Two cover halves of an outdoor drone shelter meet at an upright seam. Water that enters the seam must be caught and led down.

- Datum: seam plane x = 0; depth inward from the skin's inner face; height from the rim.
- This part belongs to the half on the +x side: a 1.5 mm aluminium skin that starts at x = 2.
- The other half's skin ends at x = -2 and swings in from the -x side, over this part.
- That half carries a soft seal, 12 mm square, with its face at x = -26, 6 to 18 mm deep. This part has to press into it.
- At the top, a roof gutter delivers water at height 480. Its floor ends at depth 20; its side walls reach on over this part, from height 482 up.
- At the bottom, a flange's upper face lies at 1.5. The flange starts at x = 2. Beside it, under the seam, there is only the cabinet's rim seal: a rubber lip that leans inward and sheds water outward. At depth 20 the free lip reaches height 3.
- Seal force: 30 N per metre.
- 80 a year, the same piece for both sides.

The load is small, about 14 N from the seal, so the shape is all about water. I fold a channel from 1.5 mm 5052, the same alloy and thickness as the skin, so that the two can be spot-welded.

Three folds give a flat lap, a back wall, a floor and a free lip. The lap has 14 mm of flat for the welds. The channel is 30 mm wide inside and 18.5 mm deep from the skin to its floor. The lip's outer face is at x = -29.5, so it presses 3.5 mm into the seal. The lip stops 6 mm short of the skin's level, where the seal begins, and this leaves room for the other half to swing in slightly off line.

The piece is 480.5 mm long and stands on the rim flange, which puts its top end at 482, 2 mm above the roof gutter's floor. A notch 2 mm deep in each end of the floor lets water in at the top. At the bottom the water needs no notch: it falls out of the channel's open end onto the rim seal. Left open, the lower notch would lead into the shelter instead: its edge is at height 3.5, which leaves a gap of at least 0.5 mm over the seal's lip, 18 mm wide. So I have it filled flush with sealant once the piece is welded in, and left to cure before the halves are first shut. The filling ends at height 1.5, like the floor beside it, and presses 1.5 mm into the lip. A notch at the top alone would save the filling, but it would make a left and a right piece. Both ends are alike, so one piece serves both sides.

The model, in OpenSCAD:

```openscad
// Side gutter, along Y: its middle, at height 241.75, is at y = 0. The skin's inner face is at z = 0, and depth runs toward -z.

$fn = 96;
eps = 0.01;

SEAM_GAP = 2;
SKIN = 1.5;
SKIN_R = 2;
COVER_H = 500 - SKIN;
RIB = 20;
LIP = 30;
LIP_INSET = 6;
LAP = 14;
FOLD = SKIN + SKIN_R;  // what a square bend takes from each of its legs

SIDE_GUTTER_LENGTH = COVER_H - RIB + FOLD - SKIN;
lap_short = FOLD;
notch = SKIN_R;

half = SIDE_GUTTER_LENGTH / 2;
near = SEAM_GAP - LIP + SKIN_R;
far = SEAM_GAP - SKIN_R;
lap = half - lap_short;

// A box between two values on each axis.
module block(x, y, z) {
    translate([x[0], y[0], z[0]])
        cube([x[1] - x[0], y[1] - y[0], z[1] - z[0]]);
}

// Points of a quarter turn or other arc, from angle a to angle b.
function arc(centre, r, a, b, n = $fn / 4) =
    [for (i = [0 : n]) let (t = a + (b - a) * i / n) centre + r * [cos(t), sin(t)]];

// The bent sheet in section: lip, bottom, back and lap.
module section() {
    near_bend = [near, FOLD - RIB];
    far_bend = [far, FOLD - RIB];
    lap_bend = [far + FOLD + SKIN_R, -FOLD];

    polygon(concat(
        // outer face
        [[near - FOLD, -LIP_INSET]],
        arc(near_bend, FOLD, 180, 270),
        arc(far_bend, FOLD, 270, 360),
        arc(lap_bend, SKIN_R, 180, 90),
        [[lap_bend[0] + LAP, -SKIN], [lap_bend[0] + LAP, 0]],
        // inner face
        arc(lap_bend, FOLD, 90, 180),
        arc(far_bend, SKIN_R, 360, 270),
        arc(near_bend, SKIN_R, 270, 180),
        [[near - SKIN_R, -LIP_INSET]]
    ));
}

difference() {
    rotate([90, 0, 0])
        linear_extrude(SIDE_GUTTER_LENGTH, center = true)
            section();

    for (s = [0, 1]) mirror([0, s, 0]) {
        // the lap stops short of the ends
        block([far + SKIN_R - 1, far + FOLD + SKIN_R + LAP + 1], [lap, half + eps], [-FOLD, 1]);
        // the water runs in through the upper one; the lower one is filled with sealant
        block([near + 4, far - 4], [half - notch, half + eps], [-RIB - eps, SKIN - RIB + eps]);
    }
}
```
